Design the main beam of a drone's centre wing, 12 a year. The datum is the middle of the beam at mid-height. Two M10 bolts, 75 mm either side, fix its upright face to a fuselage frame.

The outer wings plug in at 963 mm each side. Each brings a bar 80.9 mm high and 25 mm thick that reaches 320 mm inboard and is locked by two M10 bolts from above, 668 and 823 mm from the middle. At full flight load each bar brings 5.2 kN m and 3.5 kN, and the moment grows to about 9 kN m at the fuselage. The skins leave 56 mm above and below mid-height, and the centre wing ends 960 mm out. The beam stays dry inside the wing.

The section is the same all along, so I saw it from a 7075-T6 channel of 92 x 50 x 6 mm, 1,916 mm long. An open channel lets the outer wing's bar slide in from the end, which a box would also do, but a channel leaves the bolts within reach.

Its section modulus is 29,700 mm³. At 9 kN m the channel alone sees 303 MPa, or 455 at 1.5 times the load, just under yield. The bonded skins take some of that.

The gap between the flanges is 80 mm. I mill it to 81 mm over the last 327 mm at each end, which gives the 80.9 mm bar 0.1 mm of play and true faces to bear on. The flanges keep 5.5 mm there. The bar lies against the web, so its push enters the flanges near their root.

The fuselage bolts pass the web at mid-height, where bending stress is least. The locking bolts need holes in the upper flange only.

The part in build123d (millimetres):

```python
"""Centre spar. The origin is at mid-length and mid-height, on the face that meets the fuselage frame; x points up, y forward and z to the left wing."""

import math
from build123d import *

DIHEDRAL = 2.3
BREAK_Y = 960
PANEL_Y = 964
SPAR_Y = 25
CENTRE_SPAR = (92, 50, 6)
WING_BOLT_Y = 75
TONGUE = 25
TONGUE_IN = 320
TONGUE_SCREWS = (140, 295)
TONGUE_SEAT = 81  # milled between the centre spar's flanges, 0.1 over the joiner
SIDES = (1, -1)  # the two ends, along z
UPRIGHT = Rot(90, 0, 0)
ACROSS = Plane.YZ.location
TONGUE_Y = PANEL_Y - SPAR_Y * math.sin(math.radians(DIHEDRAL))


def panel(x0, x1, y0, y1, r=0, mode=Mode.ADD):
    with Locations(((x0 + x1) / 2, (y0 + y1) / 2)):
        RectangleRounded(x1 - x0, y1 - y0, r, mode=mode) if r else Rectangle(x1 - x0, y1 - y0, mode=mode)


def boss(d, z0, z1, *places, mode=Mode.ADD):
    """A cylinder from z0 to z1 along the z of each place."""
    with Locations(*[(p if isinstance(p, Location) else Pos(*p)) * Pos(0, 0, (z0 + z1) / 2) for p in places or [Pos()]]):
        Cylinder(d / 2, abs(z1 - z0), mode=mode)


def bore(d, z0, z1, *places):
    boss(d, z0, z1, *places, mode=Mode.SUBTRACT)


def channel(height, flange, wall):
    """An extruded channel with its back on the x axis."""
    panel(-height / 2, height / 2, 0, flange)
    panel(wall - height / 2, height / 2 - wall, wall, flange, mode=Mode.SUBTRACT)


with BuildPart() as spar:
    with BuildSketch():
        channel(*CENTRE_SPAR)
    extrude(amount=BREAK_Y - 2, both=True)
    with BuildSketch(Plane.XZ.offset(-CENTRE_SPAR[2])):
        for s in SIDES:
            panel(-TONGUE_SEAT / 2, TONGUE_SEAT / 2, *sorted((s * (TONGUE_Y - TONGUE_IN - 12), s * (BREAK_Y + 20))), 10)
    extrude(amount=-CENTRE_SPAR[1], mode=Mode.SUBTRACT)
    bore(10.2, -CENTRE_SPAR[2], 0, *[Pos(0, 0, s * WING_BOLT_Y) * UPRIGHT for s in SIDES])
    bore(10.2, 0, 50, *[Pos(0, CENTRE_SPAR[2] + TONGUE / 2, s * (TONGUE_Y - z)) * ACROSS for s in SIDES for z in TONGUE_SCREWS])

result = spar.part
```
